Four of these carry a benchtop laboratory instrument of up to 35 kg. They must grip the bench and not scratch it.

Each is held under the base by two M4 threads, 28 mm apart on a fore-and-aft line, and keeps the base's underside 16 mm above the bench. From the point midway between the threads, neighbours and the casing's edge leave 28 mm to each side and 48 mm to front and rear. The base itself ends 18.5 mm from that point toward the casing's nearer side and, at the front feet, 28.5 mm ahead of it.

The weight is 35 x 9.81 / 4 = 86 N a foot. A hand leaning on the open door with 70 N, 623 mm ahead of the rear feet, adds 70 x 623 / (2 x 344) = 63 N to each front one. Count on 150 N.

The bench gets wet with 70% ethanol. Tools must be simple, without sliding cores. Yearly need: 2,400.

A foot that grips, spares the bench and takes 150 N can be one piece of moulded nitrile rubber. It is 50 x 90 mm at the top and 16 mm high.

A solid block would be slow to cure, so two pockets of 13 x 80 mm, 11 mm deep, leave outer walls and a floor of 5 mm. They open upward, where the base covers all but the outermost 1.5 mm of the outer pocket and, on the front feet, the foremost 11.5 mm of both. Pockets and outside taper by 2 degrees and leave a plain two-part mould.

The 14 mm rib between the pockets holds the screws. Each passes a 4.5 mm hole, and its head sits in a 10 mm recess that comes 11 mm up from below. That leaves 5 mm of rubber to clamp and keeps the steel off the bench.

The outer side wall stands beyond the base and carries nothing, nor does the front wall of a front foot. At the recesses that leaves about 1,380 mm² of rubber under the base to carry the load: 150 / 1,380 = 0.11 MPa, which is little for rubber.

The part in CadQuery (millimetres):

```python
"""Foot."""

import cadquery as cq

CLEAR4 = 4.5
FLOOR = 16
FOOT_W = 50
FOOT_L = 90
FOOT_WALL = 5
FOOT_SCREWS = 28

FOOT_BOLTS = [(0, side * FOOT_SCREWS / 2) for side in (-1, 1)]

top = cq.Plane(origin=(0, 0, FLOOR), xDir=(1, 0, 0), normal=(0, 0, -1))
outline = cq.Sketch().rect(FOOT_W, FOOT_L).vertices().fillet(2).reset()
pocket = cq.Sketch().rect(13, FOOT_L - 2 * FOOT_WALL).vertices().fillet(3).reset()

foot = (
    cq.Workplane(top)
    .placeSketch(outline)
    .extrude(FLOOR, taper=2)
    .pushPoints([(-13.5, 0), (13.5, 0)])
    .placeSketch(pocket)
    .cutBlind(FLOOR - FOOT_WALL, taper=2)
    .faces("<Z")
    .workplane(origin=(0, 0, 0))
    .pushPoints(FOOT_BOLTS)
    .cboreHole(CLEAR4, 10, FLOOR - FOOT_WALL)
)

result = foot
```
